Design the jaw of an air-driven gripper that pulls plastic sprues out of a mould. Two identical jaws face each other, one turned half a turn about the tool's axis. All sizes are from the jaw's pivot, with the jaw open.

- Pivot: 14 mm from the tool's centre line, between walls 19 mm apart. Flanged bushes, 8 mm outside and 4 mm long with a 12 x 1 mm flange, go in from both sides; the flanges run in recesses 0.5 mm deep.
- Drive: an 8 x 9.6 mm roller on a 5 x 16 mm pin, 22 mm behind the pivot. It runs in a cam plate 9 mm thick, which passes through the jaw's tail.
- The walls end 8 mm ahead of the pivot. The jaw must reach at least 28 mm further.
- Swing: 11°, until the tips meet.
- Spacer: 6.9 mm round, from wall to wall on the tool's centre line, level with the pivot. The jaw must clear it through the whole swing.
- Sprues: 4 to 12 mm thick, warm, pulled with 200 N.
- Tip force: up to 300 N, or 600 N if one jaw takes the whole push.
- 1,200 a year.

Warm plastic and 1,200 pieces a year ask for hard teeth but not for a forging tool. I mill the jaw from 42CrMo4, harden it, grind the bores and chrome it with the bores plugged, so that they keep their size.

The tip lies 40 mm ahead of the pivot and 7.5 mm from the centre line, so an open pair leaves 15 mm. The face leans 6.5° toward the centre at its root. After part of the swing the two faces are parallel, on a sprue of about 6 mm.

Vee grooves 0.6 mm deep, every 2 mm, slant 45°. On the turned partner they slant the other way, so the teeth cross and the sprue can't slide along one groove.

The jaw is 17.7 mm wide. With both flanges it keeps 0.15 mm of play a side. A fork 10 mm wide lets the cam through and leaves 3.85 mm walls for bushes and pin.

Ahead of the fork, a channel in the back saves mass. At the root, 600 N bends the remaining floor with about 130 MPa.

CAD program (CadQuery, mm):

```python
"""Jaw."""

from math import acos, atan2, cos, degrees, hypot, radians, sin
import cadquery as cq

LEAD_IN = 0.3
PRESS = 0.02  # the roller pin's hole is ground so much under
BUSH_D = 8
JAW_W, JAW_L, TAIL_ARM, HUB_R = 17.7, 40, 22, 6
TIP_INSET, TIP_T, TIP_R, FACE_L, FACE_LEAN = 6.5, 5, 2.5, 34, 6.5
FLOOR_INSET, CHANNEL_W, CHANNEL_FROM, FORK_W = 2.5, 14.7, 6, 10
FORK_END, FORK_R, FORK_LEAD = 6, 3.5, 0.5
TOOTH_PITCH, TOOTH_DEPTH, TOOTH_COUNT = 2, 0.6, 28  # vee grooves of 90 degrees, slanted 45
PIN_D = 5


def polar(centre, radius, angle):
    return (centre[0] + radius * cos(radians(angle)), centre[1] + radius * sin(radians(angle)))


def touch_angle(point, centre, radius, side):
    """Where on a circle the tangent from a point touches it."""
    dx, dy = point[0] - centre[0], point[1] - centre[1]
    return degrees(atan2(dy, dx) + side * acos(radius / hypot(dx, dy)))


JAW_TAIL, JAW_TIP, JAW_TIP_BACK = (-TAIL_ARM, 0), (JAW_L, -TIP_INSET), (JAW_L, TIP_T - TIP_INSET)
JAW_HEEL = polar(JAW_TIP, -FACE_L, FACE_LEAN)
TOOTH_FIRST = polar(JAW_TIP, JAW_W / 2 - (TOOTH_COUNT - 1) * TOOTH_PITCH, FACE_LEAN)
FORK_MOUTH = -TAIL_ARM - HUB_R + FORK_LEAD
RAMP_END = CHANNEL_FROM + (CHANNEL_W - FORK_W) / 2


def jaw_outline():
    finger_angle = touch_angle(JAW_TIP_BACK, (0, 0), HUB_R, 1)
    finger = polar((0, 0), HUB_R, finger_angle)
    belly = polar(JAW_TAIL, HUB_R, touch_angle(JAW_HEEL, JAW_TAIL, HUB_R, -1))
    return (
        cq.Workplane("XY")
        .moveTo(*belly)
        .lineTo(*JAW_HEEL)
        .lineTo(*JAW_TIP)
        .lineTo(*JAW_TIP_BACK)
        .lineTo(*finger)
        .threePointArc(polar((0, 0), HUB_R, (finger_angle + 90) / 2), (0, HUB_R))
        .lineTo(-TAIL_ARM, HUB_R)
        .threePointArc((-TAIL_ARM - HUB_R, 0), belly)
        .close()
    )


floor, past = cq.Plane.named("XZ", origin=(0, -FLOOR_INSET, 0)), JAW_L + HUB_R
face = cq.Plane(origin=(*TOOTH_FIRST, 0), xDir=(*polar((0, 0), 1, FACE_LEAN), 0), normal=(0, 0, 1))

jaw = (
    jaw_outline()
    .extrude(JAW_W / 2, both=True)
    .edges(cq.selectors.NearestToPointSelector((*JAW_TIP_BACK, 0)))
    .fillet(TIP_R)
    .faces(">Z")
    .workplane(origin=(0, 0, 0))
    .hole(BUSH_D)
    .pushPoints([JAW_TAIL])
    .hole(PIN_D - PRESS)
    .edges("%CIRCLE")
    .filter(lambda e: e.IsClosed())
    .chamfer(LEAD_IN)
)

channel_side = [
    (past, CHANNEL_W / 2),
    (RAMP_END, CHANNEL_W / 2),
    (CHANNEL_FROM, FORK_W / 2),
    (FORK_MOUTH, FORK_W / 2),
    (FORK_MOUTH - 1, FORK_W / 2 + 1),
]
channel = (
    cq.Workplane(floor)
    .polyline(channel_side + [(x, -y) for x, y in reversed(channel_side)])
    .close()
    .extrude(-2 * HUB_R)
    .edges("|Y")
    .filter(lambda e: abs(e.Center().x - RAMP_END) < 0.01)
    .fillet(FORK_R)
)

# fork for the cam
fork = (
    cq.Workplane(floor)
    .center(FORK_END - past / 2, 0)
    .rect(past, FORK_W)
    .extrude(2 * HUB_R)
    .edges("|Y")
    .fillet(FORK_R)
)
jaw = jaw.cut(channel).cut(fork)

groove = (
    cq.Workplane(cq.Plane(origin=(0, 0, 0), xDir=(0, 1, 0), normal=(1, 0, -1)))
    .polyline([(TOOTH_DEPTH, 0), (-TOOTH_DEPTH, 2 * TOOTH_DEPTH), (-TOOTH_DEPTH, -2 * TOOTH_DEPTH)])
    .close()
    .extrude(JAW_W, both=True)
    .val()
)
for first in (0, 1):  # neighbouring grooves overlap above the face
    grooves = (
        cq.Workplane(face)
        .pushPoints([(k * TOOTH_PITCH, 0) for k in range(first, TOOTH_COUNT, 2)])
        .eachpoint(lambda loc: groove.moved(loc), useLocalCoordinates=True)
    )
    jaw = jaw.cut(grooves)

result = jaw
```
